The legs of a robot portal are clad in tapering shells. This panel is the lower front of a shell, with its outer edge on the left as you face it.

Datum: x from the leg's outer side toward the opening, y back from the front, z up from the floor.
- A corner panel is welded along the line from x 697, z 40 to x 519, z 1,998.
- A toe panel is welded along the line from x 0, z 248 to x 697, z 40, and leans back 30 mm toward the floor. It is 2 mm thick, and its outer end stops at x 6, at an open seam.
- The leg's side panel begins at y 162; visible seams are 4 mm.
- The upper shell begins at z 2,002.
- Brackets behind the outer side have M6 threads at y 125, z 400 and z 1,850.
- The panel must come off with its shell.
- Indoors; 60 a year.

Three edges are fixed by the neighbours, so the work is in the fourth. Folding the sheet round the outer corner gives a clean edge without a weld and a return that reaches the brackets.

I use 2 mm DC01, laser cut and bent once. The return is 158 mm deep, which leaves the 4 mm seam to the side panel. It has two 7 mm holes for M6 screws, which gives some play for a welded shell. All fixings are on the side, and the front stays plain.

The return runs down to z 5, past the front face, and its lower front edge is cut back from y 6 to y 36 to follow the leaning toe panel. The toe panel's sheet takes up 2 mm of that, which leaves the 4 mm seam seen from the side. A cut from y 8 to y 38 would leave 6 mm, 2 mm more than the brief allows. The front face ends on the two weld lines. The shell is painted after welding.

The model, in CadQuery:

```python
"""Lower face left.

The origin is on the floor at the middle of the portal: the brief's x 0 is x -2705 here, and its y 0 is y -470.
The panel is drawn as its right-hand twin, at positive x, and mirrored at the end.
"""

import math
import cadquery as cq

CLEAR = {3: 3.4, 4: 4.5, 5: 5.5, 6: 6.6, 8: 9, 10: 11, 12: 13.5, 16: 17.5, 20: 22}

COLUMN = (400, 400, 10)
SHEET, SHEET_R, SEAM_Z, SEAM_GAP, SKIRT = 2, 2.5, 2000, 4, 5
CLAD_OUT, CLAD_FRONT, CLAD_TOP, CLAD_RETURN = 2705, 470, 3410, 312
CREASE = (2004, 2315)
TOE, FACET_BACK = (40, 248), 30
OUTER_LEVELS = (400, 1850, 2150, 3000)
RETURN_HOLE = -145 - COLUMN[1] / 2


def along_height(ends, z):
    return ends[0] + (ends[1] - ends[0]) * z / CLAD_TOP


def crease(z):
    """The line between the face and the corner facet."""
    return along_height(CREASE, z), z


z0, z1 = SKIRT, SEAM_Z - SEAM_GAP / 2
in0, out0 = TOE
behind_toe = SHEET + SEAM_GAP  # the toe panel's own sheet, then the seam

# The fold at the outer corner
outer_r = SHEET_R + SHEET
bend_x, bend_y = CLAD_OUT - outer_r, outer_r - CLAD_FRONT
diagonal = math.sqrt(0.5)

# The front's lower edge slopes from the crease to the outer corner
in_x = crease(in0)[0]
front_low = in0 + (out0 - in0) * (bend_x - in_x) / (CLAD_OUT - in_x)

front = (
    cq.Workplane("XZ", origin=(0, -CLAD_FRONT, 0))
    .polyline([(bend_x, front_low), (bend_x, z1), crease(z1), crease(in0)])
    .close()
    .extrude(-SHEET)
)

side = (
    cq.Workplane("YZ", origin=(CLAD_OUT, 0, 0))
    .polyline([
        (bend_y, out0),
        (bend_y, z1),
        (-CLAD_RETURN, z1),
        (-CLAD_RETURN, z0),
        (FACET_BACK + behind_toe - CLAD_FRONT, z0),
        (behind_toe - CLAD_FRONT, out0),
    ])
    .close()
    .extrude(-SHEET)
)

bend = (
    cq.Workplane("XY", origin=(bend_x, bend_y, out0))
    .moveTo(0, -outer_r)
    .threePointArc((outer_r * diagonal, -outer_r * diagonal), (outer_r, 0))
    .lineTo(SHEET_R, 0)
    .threePointArc((SHEET_R * diagonal, -SHEET_R * diagonal), (0, -SHEET_R))
    .close()
    .extrude(z1 - out0)
)

holes = (
    cq.Workplane("YZ", origin=(CLAD_OUT, 0, 0))
    .pushPoints([(RETURN_HOLE, z) for z in OUTER_LEVELS if z < SEAM_Z])
    .circle((CLEAR[6] + 0.4) / 2)
    .extrude(-SHEET)
)

result = front.union(bend).union(side).cut(holes).mirror("YZ")
```
